- Removable cover over the service bay behind a laser cutter's slat table. Under it are the oil pump's filler and two lifting points.
- The opening is 1542 wide and 476 long. Its front edge is the datum for height; the side and rear edges lie 2 lower.
- Three upright bars, 6 thick, run lengthwise through the opening, their tops 25 below the datum. One is in the middle; the others are centred 768 to each side.
- The machine's rear edge is 195 behind the opening. One person lifts the lid from there, without tools.
- Sheets pushed on from the rear pass over it, and a thin one may sag onto it. Nothing may stand above the datum.
- It carries no sheet in normal use.
- Grinding dust, two shifts.
- Quantity: 300 a year.

Sheets slide over this lid, so its top must be flush and free of handles. It is a shallow pan of 2 mm DC01, laser-cut and bent, 1540 x 474, which leaves 1 all round in the opening.

All four edges turn down 25. These rims set the height: they stand on the bars and bring the top level with the opening's front edge. They also stiffen a panel that is otherwise flat over 1.5 m. The side rims rest on the outer bars along their length, and the front and rear rims cross the middle one. The rims stop short of each corner, so all four can be bent without meeting.

It weighs 0.82 m² x 2 mm x 7850 kg/m³ = 13 kg, a two-handed lift. Two slots of 90 x 24 take the fingers, 770 apart. They lie 84 from the lid's rear edge, so someone behind the machine reaches in only 280. Its weight keeps it in place, so there are no screws. Cut edges are brushed before powder coating.

The part in build123d (millimetres):

```python
"""Lid.

x runs across from the opening's middle, y to the rear and z up from the floor.
The datum, the opening's front edge, is at z = 700; the opening reaches from y = 3729 to 4205.
"""

from build123d import *

def both(half):
    return (-half, half)


def about(middle, size):
    return (middle - size / 2, middle + size / 2)


def inset(span, by):
    return (span[0] + by, span[1] - by)


TOP_Z = 700  # the datum, and the lid's top
SHEET = 2  # covers; free cut edges on the outside are brushed or tumbled 0.2 to 0.5, and drawn square
SEAM = 1  # gap between neighbouring panels
TABLE_X = 771
TABLE_Z = TOP_Z - SHEET
LID_Y, LID_RIM = (3730, 4204), 25
LID_SLOT, LID_SLOT_AT = (90, 24), (385, 4120)
UP = (0, 0, 1)
RIGHT = (1, 0, 0)
REAR = (0, 1, 0)
CUT = Mode.SUBTRACT


def profile(axis, at, points):
    plane = {"X": Plane.YZ.offset(at), "Y": Plane.XZ.offset(-at), "Z": Plane.XY.offset(at)}[axis]
    with BuildSketch(plane) as sketch:
        with BuildLine():
            Polyline(*[p[:2] for p in points], close=True)
        make_face()
        for u, v, radius in (p for p in points if len(p) == 3):
            fillet(sketch.vertices().sort_by_distance((u, v, 0))[0], radius)
    return sketch.sketch


def prism(axis, points, span, mode=Mode.ADD):
    extrude(profile(axis, min(span), points), amount=max(span) - min(span), dir={"X": RIGHT, "Y": REAR, "Z": UP}[axis], mode=mode)


def oblong(u, v, *radius):
    return [(u[0], v[0], *radius), (u[1], v[0], *radius), (u[1], v[1], *radius), (u[0], v[1], *radius)]


def beside(path, by):
    """The path moved to its left."""
    normals = [Vector(a[1] - b[1], b[0] - a[0]).normalized() for a, b in zip(path, path[1:])]
    mitres = [(m + n) / (1 + m.dot(n)) for m, n in zip(normals[:1] + normals, normals + normals[-1:])]
    return [(p[0] + by * m.X, p[1] + by * m.Y) for p, m in zip(path, mitres)]


def folded(axis, path, span, t=SHEET):
    """Bent sheet that lies to the left of the path. Bends have an inner radius of t, unless the corner gives its outer one."""
    near, far = [p[:2] for p in path], beside(path, t)
    for k, (a, b, c) in enumerate(zip(path, path[1:], path[2:]), 1):
        outer = b[2] if len(b) == 3 else 2 * t
        turns_left = (b[0] - a[0]) * (c[1] - b[1]) > (b[1] - a[1]) * (c[0] - b[0])
        near[k] += (outer if turns_left else outer - t,)
        far[k] += (outer - t if turns_left else outer,)
    prism(axis, near + far[::-1], span)


edge, low = TABLE_X - SEAM, TOP_Z - LID_RIM
with BuildPart() as lid:
    folded("Y", [(edge, low), (edge, TOP_Z), (-edge, TOP_Z), (-edge, low)], inset(LID_Y, 5))
    folded("X", [(LID_Y[1], low), (LID_Y[1], TOP_Z), (LID_Y[0], TOP_Z), (LID_Y[0], low)], both(edge - 5))
    for x in both(LID_SLOT_AT[0]):
        prism("Z", oblong(about(x, LID_SLOT[0]), about(LID_SLOT_AT[1], LID_SLOT[1]), 4), (TABLE_Z, TOP_Z), CUT)

result = lid.part
```
